A 6 mm signal cable leaves a motor's rear cover through this piece, which presses a rubber bush against cable and cover to seal them.

- Datum: centre of a flat seat, 24 × 13 mm with R3 corners; z up.
- Cover: a 9 mm hole in the middle, and two M3 threads 16 mm apart along the long side, 4.8 deep.
- Bush: 10 mm across at the seat, narrowing to 9 at its free height of 4.8. It seals when pressed down by 0.6.
- Screws M3 × 10, heads 5.6 × 2.4, with washers 6 × 0.5.
- Room: 25 mm high; 9 mm from the centre toward the power cable's block.
- Coolant mist, IP55; the part must not feed a flame.
- 20,000 a year.

The bush sets the shape: it needs a tapered pocket that stops at an exact depth. Moulding gives that without machining, and flame-retardant PBT with glass fibre keeps the pressure on.

The pocket narrows from 10 to 9 mm and is 4.2 deep. When the base meets the seat, the bush is down by just 0.6, however hard the screws are turned. Above it a 6.3 mm hole flares to 7.2 at the top, so that the cable doesn't bend over an edge. A 3 mm relief is cut behind the cable.

The body is 23 × 12 × 8.5, with its corners cut off at 2 mm to stay within the seat's rounded ones. The screws bear on lands 5.5 mm high, which leaves 4 mm of screw for the 4.8 mm threads. Their counterbores are open to the ends. The underside is flat and serves as the parting.

The part in build123d (millimetres):

```python
"""Encoder outlet."""

from build123d import *

DRAFT_PLASTIC = 1
CLEAR = {2: 2.4, 2.5: 2.9, 3: 3.4, 4: 4.5}
OUTLET_L = 23
OUTLET_W = 12
OUTLET_H = 8.5
OUTLET_LAND = 5.5
OUTLET_SCREWS = 16
SIGNAL_D = 6
OUTLET_CORNER = 2
OUTLET_SINK_D = 6.4
OUTLET_RELIEF = 3
BUSH_D = 10
BUSH_H = 4.8
BUSH_SQUEEZE = 0.6
UP = (Align.CENTER, Align.CENTER, Align.MIN)


def half(*points):
    """The half section of a round piece, from (diameter, z) corners."""
    with BuildSketch(Plane.XZ) as section:
        Polygon(*[(d / 2, z) for d, z in points], align=None)
    return section.sketch


pocket, land = BUSH_H - BUSH_SQUEEZE, Plane.XY.offset(OUTLET_LAND)
with BuildPart() as outlet:
    with BuildSketch() as plan:
        Rectangle(OUTLET_L, OUTLET_W)
        chamfer(plan.vertices(), OUTLET_CORNER)
    extrude(amount=OUTLET_H, taper=DRAFT_PLASTIC)
    fillet(outlet.edges().group_by(Axis.Z)[1], 1.5)
    fillet(outlet.faces().sort_by(Axis.Z)[-1].edges(), 0.4)
    with BuildSketch(land):  # the screws' heads lie in counterbores that are open to the ends
        with PolarLocations(OUTLET_SCREWS / 2 + OUTLET_SINK_D / 2, 2):
            SlotCenterToCenter(OUTLET_SINK_D, OUTLET_SINK_D)
    extrude(amount=OUTLET_H - OUTLET_LAND, taper=-DRAFT_PLASTIC, mode=Mode.SUBTRACT)
    revolve(half((0, 0), (BUSH_D, 0), (BUSH_D - 1, pocket), (SIGNAL_D + 0.3, pocket), (SIGNAL_D + 0.5, OUTLET_H - 0.4), (SIGNAL_D + 1.2, OUTLET_H), (0, OUTLET_H)), Axis.Z, mode=Mode.SUBTRACT)
    with Locations((0, -SIGNAL_D / 2, OUTLET_LAND)):  # keyhole relief behind the cable
        Cone(OUTLET_RELIEF / 2, OUTLET_RELIEF / 2 + 0.1, OUTLET_H - OUTLET_LAND, align=UP, mode=Mode.SUBTRACT)
    with GridLocations(OUTLET_SCREWS, 0, 2, 1):
        Cone(CLEAR[3] / 2 + 0.1, CLEAR[3] / 2, OUTLET_LAND, align=UP, mode=Mode.SUBTRACT)

result = outlet.part
```
